Customers push this arm onto their servo at home and hook a control rod to it. One goes in each of 300,000 packs a year.

Take the tip of the servo's output spline as zero; sizes are in millimetres. The spline has 20 teeth, 3.9 over the tips and 3.65 at the roots. A flat ring on the cover lies 2.45 below its tip. A raised pad, starting 3.1 from the axis, comes up to 2.0 below the tip, and the arm must sweep over it through 180°.

A 1.4 × 4 screw with a 4.0 flange holds the arm on. Its pilot hole in the spline is 3.7 deep, and the screw must not reach the bottom.

The rod is 0.5 wire, hooked at either 5 or 7 from the axis. It pulls sideways with up to 2.9 N at 7, or 4 N at 5. The arm should stay on by itself while the screw is being started.

A hub and a single flat arm are enough, injection moulded in acetal, which is tough and lets the wire turn in its hole.

The socket is 2.0 deep and 0.03 smaller than the spline, a push fit that holds while the screw is started. The hub is 5.6 across, so it turns 0.3 inside the pad and stops 0.45 above the cover's ring. The arm leaves the hub at its outer end, well above the pad.

A 0.8 floor lies under the screw's flange. The screw then enters the spline by 3.2 of the 3.7 available.

The arm is 0.9 thick and 3.6 wide. At the hub's edge the pull bends it with 2.9 × 4.2 = 12 N mm, about 6 MPa, so there is ample strength. The two 0.6 holes fit the wire with little slack. A 1.0 radius blends arm into hub, and the outer edge is rounded.

CAD program (CadQuery, mm):

```python
"""Horn. Lies on its outer face, the splined socket upward."""

import math
import cadquery as cq

ROOT_R = 0.15
LEAD_IN = 0.12  # at the socket's mouth
SPLINE_D = 3.9
SPLINE_ROOT_D = 3.65
SPLINE_TEETH = 20
HORN_PRESS = 0.03
HORN_HUB_D, HORN_H, HORN_SOCKET, HORN_T, HORN_BLEND, HORN_EDGE_R = 5.6, 2.8, 2.0, 0.9, 1.0, 0.25
HORN_TIP_R, HORN_HOLES, HORN_HOLE, HORN_SCREW_CLEAR = 1.8, (5.0, 7.0), 0.6, 1.5


def polar(radius, angle):
    return radius * math.cos(math.radians(angle)), radius * math.sin(math.radians(angle))


def spline_outline(tip_d=SPLINE_D, root_d=SPLINE_ROOT_D, teeth=SPLINE_TEETH):
    tooth = [(root_d / 2, -0.42), (tip_d / 2, -0.2), (tip_d / 2, 0.2), (root_d / 2, 0.42)]
    return [polar(r, (k + share) * 360 / teeth) for k in range(teeth) for r, share in tooth]


def mouth(diameter, z):
    """Lead-in of a bore that runs down from z."""
    wide, narrow = diameter / 2 + LEAD_IN, diameter / 2 - LEAD_IN
    return cq.Workplane(obj=cq.Solid.makeCone(narrow, wide, 2 * LEAD_IN, pnt=cq.Vector(0, 0, z - 2 * LEAD_IN)))


socket = (
    cq.Workplane("XY", origin=(0, 0, HORN_H))
    .polyline(spline_outline(SPLINE_D - HORN_PRESS, SPLINE_ROOT_D - HORN_PRESS))
    .close()
    .extrude(-HORN_SOCKET)
)
arm = (
    cq.Workplane("XY")
    .center(HORN_HOLES[-1] / 2, 0)
    .slot2D(HORN_HOLES[-1] + 2 * HORN_TIP_R, 2 * HORN_TIP_R)
    .extrude(HORN_T)
)
hub = cq.Workplane("XY", origin=(0, 0, HORN_T)).circle(HORN_HUB_D / 2).extrude(HORN_H - HORN_T)

horn = (
    cq.Workplane("XY")
    .circle(HORN_HUB_D / 2)
    .extrude(HORN_T)
    .union(arm)
    .edges("|Z")
    .edges("<X")
    .fillet(HORN_BLEND)
    .faces("<Z")
    .edges()
    .fillet(HORN_EDGE_R)
    .union(hub)
    .faces(">Z")
    .edges()
    .fillet(ROOT_R)
    .cut(socket)
    .cut(mouth(SPLINE_D, HORN_H))
    .cut(cq.Workplane("XY").circle(HORN_SCREW_CLEAR / 2).extrude(HORN_H))
    .cut(cq.Workplane("XY").pushPoints([(x, 0) for x in HORN_HOLES]).circle(HORN_HOLE / 2).extrude(HORN_T))
)

result = horn
```
